Job: the driven wheel of a small floor toy, without its tyre. It turns with a plain 2 mm steel axle.

Measured along the axle from the turret's centre, a gear's end face lies at 8.55 mm and a plastic bearing begins at 13.2 mm. The wheel goes on from the outer end before the axle is laid in its bearings, and its middle belongs at 10.8 mm.

The tyre is a soft ring 3.4 mm wide, 18 mm outside and 14.4 mm inside when relaxed. Round the middle of its bore runs a groove 0.4 mm deep, 1.4 mm wide at the mouth and 0.8 mm at the bottom. It must not creep sideways. The wheel and tyre pass through a window 4.5 mm wide.

Torque is 24 mN m in use and 75 mN m at a stall, at 175 rpm, indoors. 60,000 a year.

Two fits decide this wheel: its grip on the axle and its hold on the tyre. I mould it in acetal, which is tough enough for a press fit and slides well on the bearing beside it.

The hub is 4.5 mm long. Pushed against the gear's face at 8.55 mm, it puts the wheel's middle at 10.8 mm and leaves 0.15 mm to the bearing. The bore is 1.94 mm on the 2 mm axle, with a lead-in at both ends so that the axle starts straight. At a stall the joint carries 75 N at the axle's surface, which the press fit has to hold by friction alone; that must be tested.

The rim is 14.8 mm across, which stretches the tyre by 0.4 mm on diameter. A bead 0.4 mm high round the middle fills the tyre's groove and keeps it from walking off. The rim is 3.6 mm wide and clears the window by 0.45 mm a side.

Both sides are dished to a web 1.4 mm thick, so no section is heavy enough to sink. Both halves are alike, so it can't be fitted the wrong way round.

CAD program (CadQuery, mm):

```python
"""Drive wheel. The axle runs along Z; z = 0 is the wheel's middle, 10.8 mm from the turret's centre."""

import cadquery as cq

PRESS_D = 1.94
WHEEL_R = 9
WHEEL_W = 3.6
TYRE_T = 1.6
TYRE_BEAD = 0.4
WHEEL_HUB_W = 4.5


def bore(d, low, high):
    """A shaft's hole, with a lead-in at both ends."""
    return (
        cq.Workplane("XZ")
        .polyline([(0, low), (d / 2 + 0.15, low), (d / 2, low + 0.3), (d / 2, high - 0.3), (d / 2 + 0.15, high), (0, high)])
        .close()
        .revolve(360, (0, 0, 0), (0, 1, 0))
    )


bore_d = PRESS_D

rim, half, end = WHEEL_R - TYRE_T, WHEEL_W / 2, WHEEL_HUB_W / 2
upper = [(rim + TYRE_BEAD, 0.4), (rim, 0.7), (rim, half), (rim - 1.2, half), (rim - 1.4, 0.7),
         (2.6, 0.7), (2.4, end), (0, end)]
lower = [(x, -z) for x, z in reversed(upper)]
hub = (
    cq.Workplane("XZ")
    .polyline(upper + lower)
    .close()
    .revolve(360, (0, 0, 0), (0, 1, 0))
    .cut(bore(bore_d, -end, end))
)

result = hub
```
